Design the door skin for the middle bay of a cabinet; 100 a year. Datum: the door's centre, with y 0 in the plane of the frame's sealing edge, positive inward.

- The sealing edge runs at x ±376, z ±982. A foam strip of 8.5 on the door must be squeezed to 6 (IP55).
- Neighbouring doors follow at a pitch of 810.
- Hinge axis: x -391, y 0. Fixed arms 20 high reach it at z ±300 and ±910, and must stop the door at 130°. Their stop flank lies 3 from the axis, parallel to the door at that angle.
- Lock rod guides on M4 studs: x 388, z ±238, ±445, ±845.
- Handle: M4 screws at x 366, z 56 and -60. Its finger, 6 thick with a nose 10 high, passes through at x 388. The nose's centre moves from z 43 down to 27, where the door must stop it.
- An air filter snaps into a 292 square opening, centred at z -600.
- M6 earth studs: x -315, z ±882.

The foam sets the depth: squeezed to 6, it puts the inner face at y -6. I fold a pan from 2 mm DC01, 796 x 1,996 and 16 deep, which leaves 14 to the next door. The long flanges run the full height and close the corners.

Four notches, 22 high, let the hinge arms through the left flange. Each begins 3 in front of the axis, and that edge meets the arm at 130°, so no separate stop is needed.

The finger's slot is 7 x 27.5. Its lower end, at z 21.9, stops the lifted lever. It is an open hole, but at x 388 it lies outside the seal. The studs are clinched into plain holes of 4 and 6, and sit flush under the coat. All openings are laser-cut in the flat blank, so at 100 a year the door needs no tool of its own.

CAD program (CadQuery, mm):

```python
"""Middle door. Hinged on the left. Its notches meet the hinge arms at the end of its swing."""

import math
import cadquery as cq

RELIEF = 0.5  # corner notches reach past the bend zone
RECESS_HOLE_X = 388
STATIONS = (-910, -300, 300, 910)  # hinge arms, from mid height
DOOR_W, DOOR_H, DOOR_D, DOOR_T = 796, 1996, 16, 2
DOOR_OUT = -DOOR_D / 2
DOOR_IN = DOOR_OUT + DOOR_T
KNUCKLE_H = 20
HINGE_NOTCH = 3  # the notch in the door's flange begins so far before the axis, and is the stop
GUIDES = (-845, -445, -238, 238, 445, 845)
HANDLE_X = 379
HANDLE_SCREW_X = 13
HANDLE_SCREW_ZS = (21, -95)
PIVOT_Z = 35
LEVER_SWING = 48
FINGER_L, FINGER_T, FINGER_NOSE, FINGER_SLOT = 20, 6, 10, 27.5
ROD_TRAVEL = 2 * FINGER_L * math.sin(math.radians(LEVER_SWING / 2))
FINGER_STOP = PIVOT_Z - (ROD_TRAVEL + FINGER_NOSE) / 2 + 0.05  # the lower end of its slot in the door stops the lifted lever
DOOR_STUD_X = 315
DOOR_STUD_Z = 882
FILTER_Z = -600
FILTER_CUT = 292


def flat(size, t):
    """What is left of an outside size between two bends and their reliefs."""
    return size - 4 * t - 2 * RELIEF


def folded(width, length):
    """U of sheet of that outside width, open to the back, bent at an inside radius of one thickness."""
    outside = (
        cq.Workplane("XY")
        .box(width, DOOR_D, length)
        .edges("|Z and <Y")
        .fillet(2 * DOOR_T)
    )
    inside = (
        cq.Workplane("XY")
        .box(width - 2 * DOOR_T, DOOR_D, length)
        .translate((0, DOOR_T, 0))
        .edges("|Z and <Y")
        .fillet(DOOR_T)
    )
    return outside.cut(inside)


straight = (DOOR_OUT + 2 * DOOR_T + RELIEF, DOOR_D / 2)
flange_x = (DOOR_W - DOOR_T) / 2
flange_y = sum(straight) / 2

# the long flanges close the corners
long_flanges = (
    cq.Workplane("XY")
    .pushPoints([(-flange_x, flange_y), (flange_x, flange_y)])
    .rect(DOOR_T, straight[1] - straight[0])
    .extrude(DOOR_H / 2, both=True)
)

door = (
    folded(DOOR_W, flat(DOOR_H, DOOR_T))
    .union(folded(DOOR_H, flat(DOOR_W, DOOR_T)).rotate((0, 0, 0), (0, 1, 0), 90))
    .union(long_flanges)
)

hinge_notches = (
    cq.Workplane("YZ", origin=(-DOOR_W / 2, 0, 0))
    .pushPoints([(DOOR_D / 2 - HINGE_NOTCH, z) for z in STATIONS])
    .rect(DOOR_D, KNUCKLE_H + 2)
    .extrude(DOOR_T)
)

# filter cut-out 292
filter_window = (
    cq.Workplane("XZ", origin=(0, DOOR_IN, FILTER_Z))
    .rect(FILTER_CUT, FILTER_CUT)
    .extrude(DOOR_T)
)

finger_slot = (
    cq.Workplane("XZ", origin=(RECESS_HOLE_X, DOOR_IN, FINGER_STOP + FINGER_SLOT / 2))
    .rect(FINGER_T + 1, FINGER_SLOT)
    .extrude(DOOR_T)
    .edges("|Y")
    .fillet(0.5)
)

handle_holes = (
    cq.Workplane("XZ", origin=(0, DOOR_IN, 0))
    .pushPoints([(HANDLE_X - HANDLE_SCREW_X, PIVOT_Z + z) for z in HANDLE_SCREW_ZS])
    .circle(4.5 / 2)
    .extrude(DOOR_T)
)

# clinch studs, flush under the coat
guide_holes = (
    cq.Workplane("XZ", origin=(0, DOOR_IN, 0))
    .pushPoints([(RECESS_HOLE_X, z) for z in GUIDES])
    .circle(4 / 2)
    .extrude(DOOR_T)
)

stud_holes = (
    cq.Workplane("XZ", origin=(0, DOOR_IN, 0))
    .pushPoints([(-DOOR_STUD_X, -DOOR_STUD_Z), (-DOOR_STUD_X, DOOR_STUD_Z)])
    .circle(6 / 2)
    .extrude(DOOR_T)
)

result = (
    door.cut(hinge_notches)
    .cut(filter_window)
    .cut(finger_slot)
    .cut(handle_holes)
    .cut(guide_holes)
    .cut(stud_holes)
)
```
